- Turns a small hydraulic valve from its gearmotor, in a prosthetic knee.
- Datum: the motor's face; distances run from it toward the valve.
- Motor shaft: 2 mm across, 6 mm long, with a flat 0.8 mm from its axis.
- Valve stem: 2.96 mm across; its end is a flat tang 1.57 mm thick, from 6.8 to 11 mm.
- Both turn in a housing bore of 7 mm, closed at 10.6 mm except for the stem's hole.
- Torque 0.03 N m, 0.06 N m at most, both ways, through 110 degrees. Lost motion under 1 degree.
- The motor, with the coupler already on it, is lowered blind onto the valve. Small errors in length must not press on either.
- Dry, -10 to 80 °C; the damper's block under it may grow that hot.
- 6,000 a year.

The blind assembly suggests two different ends: a fixed one on the motor, and a slot that drops over the valve's tang.

The part is turned from free-cutting 303 stainless, 6 mm across and 9.7 mm long, so it clears the housing's bore by 0.5 mm all round. A reamed 2 mm bore takes the motor shaft. An M1.6 set screw bears on the shaft's flat and ends inside the coupler's outline.

The slot is 1.59 mm wide, 0.02 mm over the tang. Across a tang 2.5 mm wide that allows about 0.9 degree of play in all. A gap of 0.022 mm would already give 1 degree, so 1.59 mm is the slot's upper limit and 1.57 mm the tang's lower one. The slot is 4 mm deep and covers 3.5 mm of the tang, and the last 0.5 mm is left free over the tang's end. The coupler is set 0.6 mm off the motor's face, so it ends 0.3 mm short of the closed end of the housing's bore. Errors in length may therefore reach 0.3 mm before anything presses. At 0.06 N m the tang's edges carry only about 25 N, so neither piece needs more size.

With only 0.01 mm to spare on each side, a sharp mouth could land on the tang instead of dropping over it. Both edges of the slot's mouth therefore have a chamfer of 0.2 mm at 45 degrees. The mouth is 1.99 mm wide, which gives 0.21 mm on each side, and 3.3 mm of the tang still lies between the slot's flat sides. The slot then drops on as the motor is turned slowly.

CAD program (build123d, mm):

```python
"""Valve coupler. Z points from the valve to the motor, whose face lies at z = 65."""

from collections import namedtuple
from build123d import *

Turned = namedtuple("Turned", "outside inside grooves", defaults=((), ()))  # points (d, z[, arc radius]) from below; grooves (d, z0, z1[, root radius])
LEAD_IN = 0.3


def stepped(z, steps, way, edge):
    points = []
    for k, (d, end) in enumerate(steps):
        proud = [d > 0 and (not 0 <= j < len(steps) or way * (d - steps[j][0]) > 2 * edge + 0.1) for j in (k - 1, k + 1)]
        points += [(d - way * 2 * edge, z), (d, z + edge)] if proud[0] and edge else [(d, z)]
        points += [(d, end - edge), (d - way * 2 * edge, end)] if proud[1] and edge else [(d, end)]
        z = end
    return points


def shaft(z, *steps, edge=LEAD_IN):
    """Outside diameters (d, up to z) from z on, with a chamfer on each proud corner."""
    return stepped(z, steps, 1, edge)


def bore(z, *steps, edge=LEAD_IN):
    """Inside diameters (d, up to z) from z on; d = 0 is solid."""
    return stepped(z, steps, -1, edge)


CORE_TOP = 58.2
MOTOR_SHAFT_D = 2
COUPLER_D, COUPLER_END, COUPLER_TOP, COUPLER_SLOT, COUPLER_SCREW_Z, TANG_ROOM = 6, 54.7, 64.4, 1.59, 60.9, 0.5
MOUTH_CHAMFER = 0.2  # leads the slot over the tang
MOUTH_W = COUPLER_SLOT + 2 * MOUTH_CHAMFER
COUPLER = Turned(shaft(COUPLER_END, (COUPLER_D, COUPLER_TOP)), bore(COUPLER_END, (MOTOR_SHAFT_D, COUPLER_TOP), edge=0))
UP, DOWN = (Align.CENTER, Align.CENTER, Align.MIN), (Align.CENTER, Align.CENTER, Align.MAX)
FAR = 70  # well past the part's outside


def path_edges(points):
    spots = [Vector(p[0] / 2, p[1]) for p in points]
    with BuildLine(mode=Mode.PRIVATE) as path:
        for a, b, p in zip(spots, spots[1:], points[1:]):
            if (a - b).length > 1e-6:
                RadiusArc(a, b, -p[2]) if len(p) > 2 else Line(a, b)
    return list(path.edges())


def half_section(piece):
    """The sketch that a turned piece is revolved from."""
    inside = piece.inside or [(0, piece.outside[0][1]), (0, piece.outside[-1][1])]
    ends = [edge for k in (0, -1) for edge in path_edges([inside[k][:2], piece.outside[k][:2]])]
    with BuildSketch(Plane.XZ) as section:
        make_face(path_edges(piece.outside) + path_edges(inside) + ends)
        for d, low, high, *rounded in piece.grooves:
            with Locations((d / 2, low)):
                (SlotOverall if rounded else Rectangle)(FAR, high - low, align=Align.MIN, mode=Mode.SUBTRACT)
    return section.sketch


def across(y, z, x=0, side=1):
    """A plane at side * x whose normal points the same way along X; side is 1 or -1."""
    return Plane((side * x, y, z), x_dir=(0, 1, 0), z_dir=(side, 0, 0))


with BuildPart() as coupler:
    revolve(half_section(COUPLER), Axis.Z)
    with Locations((0, 0, CORE_TOP + TANG_ROOM)):
        Box(2 * COUPLER_D, COUPLER_SLOT, 5, align=DOWN, mode=Mode.SUBTRACT)
    with Locations((0, 0, COUPLER_END)):  # a square bar, set on edge, chamfers both edges of the slot's mouth
        Box(2 * COUPLER_D, MOUTH_W / 2**0.5, MOUTH_W / 2**0.5, rotation=(45, 0, 0), mode=Mode.SUBTRACT)
    with Locations(across(0, COUPLER_SCREW_Z)):
        Cylinder(1.6 / 2, COUPLER_D, align=UP, mode=Mode.SUBTRACT)

result = coupler.part
```
